- Last gear of a walking toy's drive. It turns the crank shaft through a slipping clutch, and must run free on the shaft when that slips.
- Datum: the shaft's axis and the flat face of the clutch dog. Distances run from that face toward the wheel.
- Shaft: steel, 3 mm.
- Dog: acetal, with six radial teeth 0.65 mm high, 45° flanks and 0.8 mm crests, between radii of 2.8 and 4.8 mm.
- Driving pinion: acetal, 10 teeth, module 0.5, 20°, profile shift +0.25, 12.5 mm from the axis, from 0.2 to 4.7 mm. The ratio is 4:1.
- Coil spring: 7 mm outside, 0.6 mm wire, 5 mm long when fitted. It pushes the wheel onto the dog from a washer at 8.3 mm.
- The housing leaves a radius of 11.2 mm.
- Load: 60 mN m at slip, 53 rpm, greased.
- 200,000 a year.

The ratio fixes 40 teeth. A profile shift of −0.25 balances the pinion's and keeps the 12.5 mm centres. I mould the wheel in PA6, because both pinion and dog are acetal and unlike plastics wear each other less.

At slip a tooth carries 60 mN m / 10 mm = 6 N, which a 2.5 mm face takes easily. The wheel backs off 0.65 mm as the clutch rides over, and the pinion is long enough to stay in mesh.

Toward the dog stands a ring 0.8 mm high with six notches, each 0.03 mm deeper than the dog's teeth, so the flat faces meet first. On the other side a 5.4 mm spigot, 2 mm long, centres the spring. It also lengthens the bearing on the shaft from 2.5 to 4.5 mm, which keeps the wheel from wobbling. The bore is 3.1 mm, because its play adds to that of the mesh.

The model, in CadQuery:

```python
"""Output wheel. The shaft's axis is x. The dog's flat face lies at x = 0.5, and the brief's distances run from there toward -x."""

import math
import cadquery as cq

CLOSE_RUN = 0.1
MODULE = 0.5
OUTPUT_TEETH = 40
SHIFT = 0.25
BACKLASH = 0.06
OUTPUT_X = (-2.8, -0.3)
SHAFT_D = 3
CLUTCH_TEETH = 6
CLUTCH_R = (2.8, 4.8)
CLUTCH_H = 0.8
SPRING_D = 7
SPRING_WIRE = 0.6


def cos(degrees):
    return math.cos(math.radians(degrees))


def tan(degrees):
    return math.tan(math.radians(degrees))


def gear_outline(plane, teeth, shift):
    """Involute teeth of 20 degrees; the first one points along the sketch's x."""
    pitch = MODULE * teeth / 2
    base, root, tip = pitch * cos(20), pitch - MODULE * (1.35 - shift), pitch + MODULE * (1 + shift)
    middle = (base + tip) / 2

    def involute(r):
        return math.degrees(math.sqrt(max(r / base, 1) ** 2 - 1) - math.acos(min(base / r, 1)))

    at_base = math.degrees((MODULE * (math.pi / 2 + 2 * shift * tan(20)) - BACKLASH) / (2 * pitch)) + involute(pitch)

    def flank(r, way, tooth):
        angle = math.radians(360 * tooth / teeth + way * (at_base - involute(r)))
        return r * math.cos(angle), r * math.sin(angle)

    sketch = plane.moveTo(*flank(root, -1, 0))
    for k in range(teeth):
        if k:
            sketch = sketch.lineTo(*flank(root, -1, k))
        sketch = (
            sketch.lineTo(*flank(base, -1, k))
            .threePointArc(flank(middle, -1, k), flank(tip, -1, k))
            .lineTo(*flank(tip, 1, k))
            .threePointArc(flank(middle, 1, k), flank(base, 1, k))
            .lineTo(*flank(root, 1, k))
        )
    return sketch.close()


CLUTCH_X = OUTPUT_X[1] + CLUTCH_H


def clutch_teeth(play):
    """Radial teeth with flanks of 45 degrees, which ride over each other when the legs are held."""
    deep, half = CLUTCH_H - 0.15 + play, 0.4 + play / 2
    tooth = (
        cq.Workplane("XZ", origin=(0, CLUTCH_R[1] + 8 * play, 0))
        .polyline([(CLUTCH_X, -half - deep), (CLUTCH_X, half + deep), (CLUTCH_X - deep, half), (CLUTCH_X - deep, -half)])
        .close()
        .extrude(CLUTCH_R[1] - CLUTCH_R[0] + 16 * play)
    )
    return [tooth.rotate((0, 0, 0), (1, 0, 0), 360 * k / CLUTCH_TEETH) for k in range(CLUTCH_TEETH)]


wheel = gear_outline(cq.Workplane("YZ", origin=(OUTPUT_X[0], 0, 0)), OUTPUT_TEETH, -SHIFT).extrude(OUTPUT_X[1] - OUTPUT_X[0])

# the spring's spigot
spigot_r = (SPRING_D - 2 * SPRING_WIRE - 0.4) / 2
spigot = cq.Solid.makeCone(spigot_r, spigot_r - 2 * tan(2), 2, cq.Vector(OUTPUT_X[0], 0, 0), cq.Vector(-1, 0, 0))
wheel = wheel.union(cq.Workplane(obj=spigot))

clutch = cq.Workplane("YZ", origin=(OUTPUT_X[1], 0, 0)).circle(CLUTCH_R[1]).circle(CLUTCH_R[0]).extrude(CLUTCH_H)
wheel = wheel.union(clutch)
for tooth in clutch_teeth(0.03):
    wheel = wheel.cut(tooth)

bore = (
    cq.Workplane("YZ", origin=(OUTPUT_X[0] - 2, 0, 0))
    .circle((SHAFT_D + CLOSE_RUN) / 2)
    .extrude(CLUTCH_X - OUTPUT_X[0] + 2)
)
result = wheel.cut(bore)
```
